- Covers the fan on top of a vertical motor, lets air in and sends it down along the housing's fins.
- Datum: the housing's top face. Heights are from it, radii from the axis.
- Fan: 112 mm in diameter, at 11 to 31, turning at up to 3,450 rpm. The shaft ends at 27.
- Fixing: two opposite lugs with faces turned round the axis to radius 67.2, 12 wide, each with an M4 thread at height 8.
- Fins: tips at radius 68.75, upper ends at -1. Four screw lugs reach radius 68.2.
- Room: up to 80 above the datum.
- A 12 mm test finger must not reach the fan.
- Workshop air with coolant mist.
- 10,000 a year.

A deep round cap in this quantity is a drawing job: 0.8 mm DC01 steel, drawn, pierced, dimpled and painted against the mist.

The outside is 140 mm, so the wall clears the fins' tips by 0.45 mm. It reaches 11 mm below the datum, laps the fins and guides the air between them. The top lies at 46 mm, 14 mm clear of the fan's blades.

The grille has 68 square holes of 7.5 mm on a 10 mm pitch, about 3,770 mm² for the air. None lets a 12 mm finger in. They are pierced after drawing, so they keep their shape.

The wall's inside is at radius 69.2, 2 mm outside the lugs' faces. Two dimples, 2 mm deep, bridge that gap, and the screws' heads sink into them almost level with the wall. The dimples' flat bottoms touch the round lugs on an upright line only and stand 0.17 mm off at their sides, which is good enough for a cover of about 0.2 kg.

The part in FreeCAD (millimetres):

```python
"""Fan cover.

z = 0 is the cover's top, 46 above the housing's top face.
LENGTH, COVER_Z and COVER_SCREW_Z are heights above the pump's lower end.
"""

import math

import FreeCAD as App
import Part
from FreeCAD import Vector

LENGTH = 559
CLEAR = {4: 4.5, 5: 5.5, 6: 6.6}
COVER_D, COVER_Z, COVER_T, CROWN_D, CROWN_H, COVER_SCREW_Z = 140, 502, 0.8, 110, 9, 521
SINK_D, SINK_DEEP = 9, 2
COVER_SEAT = COVER_D - 2 * (COVER_T + SINK_DEEP)
MESH, MESH_PITCH, GRILLE_R = 7.5, 10, 46
GRID = [(i - 4.5) * MESH_PITCH for i in range(10)]
GRILLE = [(x, y) for x in GRID for y in GRID if math.hypot(x, y) < GRILLE_R]
SIDES = [Vector(0, -1, 0), Vector(0, 1, 0)]


def drawn(path, t):
    """A round pressing from the middle line of its sheet: (radius, height, bend radius)."""
    points = [Vector(p[0], 0, p[1]) for p in path]
    ways = [(b - a).normalize() for a, b in zip(points, points[1:])]

    def beside(point, way, d):
        return point + Vector(-way.z, 0, way.x) * d

    def skin(d):
        """One face of the sheet, at d from its middle line."""
        edges = []
        start = beside(points[0], ways[0], d)
        for p, corner, u, v in zip(path[1:-1], points[1:-1], ways, ways[1:]):
            radius = p[2]
            half = u.getAngle(v) / 2
            inward = (v - u).normalize()
            reach = radius * math.tan(half)
            middle = corner + inward * (radius / math.cos(half) - radius)
            a = beside(corner - u * reach, u, d)
            m = beside(middle, (u + v).normalize(), d)
            b = beside(corner + v * reach, v, d)
            edges += [Part.LineSegment(start, a).toShape(), Part.Arc(a, m, b).toShape()]
            start = b
        end = beside(points[-1], ways[-1], d)
        edges.append(Part.LineSegment(start, end).toShape())
        return edges

    first, last = [
        Part.makeLine(beside(p, way, -t / 2), beside(p, way, t / 2))
        for p, way in ((points[0], ways[0]), (points[-1], ways[-1]))
    ]
    outline = Part.Wire(skin(t / 2) + [last] + skin(-t / 2)[::-1] + [first])
    return Part.Face(outline).revolve(Vector(0, 0, 0), Vector(0, 0, 1), 360)


COVER = [(0, -COVER_T / 2), (CROWN_D / 2, -COVER_T / 2, 8), ((COVER_D - COVER_T) / 2, -CROWN_H, 6), ((COVER_D - COVER_T) / 2, COVER_Z - LENGTH)]


def cover_pressing():
    mesh = Part.makeBox(MESH, MESH, 3 * COVER_T, Vector(-MESH / 2, -MESH / 2, -2 * COVER_T))
    upright = [e for e in mesh.Edges if e.BoundBox.ZLength > 2 * COVER_T]
    mesh = mesh.makeFillet(1, upright)
    return drawn(COVER, COVER_T).cut([mesh.translated(Vector(x, y, 0)) for x, y in GRILLE])


seats = [(side * (COVER_SEAT / 2) + Vector(0, 0, COVER_SCREW_Z - LENGTH), side) for side in SIDES]
r, deep = SINK_D / 2, SINK_DEEP + COVER_T

cover = cover_pressing()
# the screws' heads lie sunk in the dimples
inside = Part.makeCylinder(COVER_D / 2 - COVER_T / 2, LENGTH, Vector(0, 0, -LENGTH))
for seat, out in seats:
    dimple = Part.makeCone(r + 0.3, r + 0.3 + deep, deep, seat, out)
    cover = cover.fuse(dimple.common(inside))
for seat, out in seats:
    cover = cover.cut(Part.makeCone(r, r + deep, deep, seat + out * COVER_T, out))
    cover = cover.cut(Part.makeCylinder(CLEAR[4] / 2, deep, seat - out * COVER_T, out))

result = cover.removeSplitter()
Part.show(result)
```
